A motor's angle sensor has a loose rotor, 32 mm outside and 17 in the bore, that slides over the end of the shaft against a shoulder. This part clamps it there at up to 4,020 rpm; a key already sets its angle and takes the torque. The shaft ends 2 mm inside the rotor's outer face and has an M6 thread in its centre. The sensor's fixed ring, 33 mm in the bore, surrounds the first millimetre beyond that face, and a sheet-metal guard lies 7 mm beyond it. Cable ties 1.2 mm thick run under the guard, across the shaft's end, and leave 5.8 mm. 4,000 a year are needed.

With 5.8 mm to the cable ties, a normal M6 head on a washer would come too close, so the screw is countersunk and ends flush, 2.3 mm short of them. The cap is a 24 mm disc, 3.5 mm thick, just enough for the 13.44 mm countersink. It passes the fixed ring with 4.5 mm to spare on each side.

A pilot of 16.9 mm centres it in the rotor's bore, which keeps it in balance. The pilot is 1.5 mm long and the shaft lies 2 mm back, so 0.5 mm stays free. Without that gap the cap could bottom on the shaft and leave the sensor loose.

It is a plain round part, turned from 11SMnPb30 bar, parted off, countersunk from the other side and zinc plated.

The part in CadQuery (millimetres):

```python
"""Resolver cap. It clamps the resolver's rotor against the shaft's shoulder; its pilot stays clear of the shaft's end."""

import cadquery as cq

LEAD = 0.5
END_THREAD = 6
RESOLVER_BORE = 17
CAP_D, CAP_T, CAP_PILOT_L, CAP_PLAY, CAP_SINK_D = 24, 3.5, 1.5, 0.1, 13.44
CLEARANCE = {4: 4.5, 5: 5.5, 6: 6.6, 8: 9, 10: 11}


def section(points):
    """Half a section (radius, z), to be revolved."""
    return cq.Workplane("XZ").polyline(points).close()


r, pilot, bore, sink = CAP_D / 2, (RESOLVER_BORE - CAP_PLAY) / 2, CLEARANCE[END_THREAD] / 2, CAP_SINK_D / 2
cap = section([(bore, -CAP_PILOT_L), (pilot - LEAD, -CAP_PILOT_L), (pilot, LEAD - CAP_PILOT_L), (pilot, 0), (r, 0), (r, CAP_T),
               (sink, CAP_T), (bore, CAP_T - sink + bore)]).revolve(360, (0, 0, 0), (0, 1, 0))

result = cap
```
